The kicker and the camera of a soccer robot each swing between two upright cheeks, and this part is the pivot at each end: four per robot, 80 a year. Measured outward from the swinging part's end face, which has an M3 thread, a plastic bush of 4.0 mm bore has a 9.5 mm flange from 0.1 to 0.85 mm, where the cheek begins, and then fills the cheek, 5.5 mm in outside diameter, up to 4.1 mm. A recess 7 mm across begins there, and the cheek ends at 4.85 mm. Inward, there is 5.5 mm before the thread meets the camera's shell; at one pivot the first 1.5 mm is a loose lever with a 3.2 mm hole. Each pivot carries up to 30 N across its axis. A 30 N push along the axis must reach both cheeks, not just the one it is pushed towards. It has to turn freely and be removable.

A plain pin would let one cheek take a whole side push. A headed shoulder screw also pulls on the far cheek, so both share it. I turn it from stainless steel 303, which gives the bush a smooth, rust-free journal.

The journal is 3.96 mm across and 4.20 mm long. It seats on the swinging part's end face and leaves the head 0.1 mm clear of the bush, so tightening the screw never clamps the joint. Medium thread-locker on the thread keeps the swinging from working it loose, and a screwdriver can still undo it.

The head is 6.5 mm across, wide enough to bear on the metal round the bush, and lies partly in the recess. At 1.3 mm it is too thin for a hexagon socket, so it has a slot 0.8 mm deep.

The M3 end is 5 mm long, 0.9 mm of undercut and 4.1 mm of thread, and stops 0.5 mm short of the camera's shell. An undercut, 2.2 mm across, lets the shoulder seat squarely. Even if that neck carried the bending alone, 30 N would give less than 100 MPa.

CAD program (FreeCAD, mm):

```python
"""Pivot screw. Its head ties the cheek to the axis, so that both cheeks share a push from the side."""

import FreeCAD as App
import Part
from FreeCAD import Vector

M3 = 3
LEAD_IN = 0.3
RUNNING_PLAY = 0.04
PIVOT_D = 4
PIVOT_THREAD = 5
PIVOT_HEAD_D = 6.5
PIVOT_HEAD = 1.3
SLOT_WIDTH = 0.8
SLOT_DEPTH = 0.8
PIVOT_BUSH = 3.25
PIVOT_FLANGE = 0.75
END_PLAY = 0.1
PIVOT_GAP = PIVOT_FLANGE + END_PLAY
PIVOT_R, PIVOT_JOURNAL, UNDERCUT = (PIVOT_D - RUNNING_PLAY) / 2, PIVOT_GAP + PIVOT_BUSH + END_PLAY, (2.2, 0.9)
PIVOT_TOP = PIVOT_JOURNAL + PIVOT_HEAD

journal = Part.makeCylinder(PIVOT_R, PIVOT_JOURNAL)
head = Part.makeCylinder(PIVOT_HEAD_D / 2, PIVOT_HEAD, Vector(0, 0, PIVOT_JOURNAL))
undercut = Part.makeCylinder(UNDERCUT[0] / 2, UNDERCUT[1], Vector(0, 0, -UNDERCUT[1]))
thread = Part.makeCylinder(M3 / 2, PIVOT_THREAD - UNDERCUT[1], Vector(0, 0, -PIVOT_THREAD))
thread = thread.makeChamfer(LEAD_IN, [e for e in thread.Edges if abs(e.CenterOfMass.z + PIVOT_THREAD) < 1e-4])
screw = journal.multiFuse([head, undercut, thread]).removeSplitter()

# The slot runs out past the head at both ends
slot_length = PIVOT_HEAD_D + 2
slot = Part.makeBox(slot_length, SLOT_WIDTH, SLOT_DEPTH + 1,
                    Vector(-slot_length / 2, -SLOT_WIDTH / 2, PIVOT_TOP - SLOT_DEPTH))
screw = screw.cut(slot)

result = screw
Part.show(result)
```
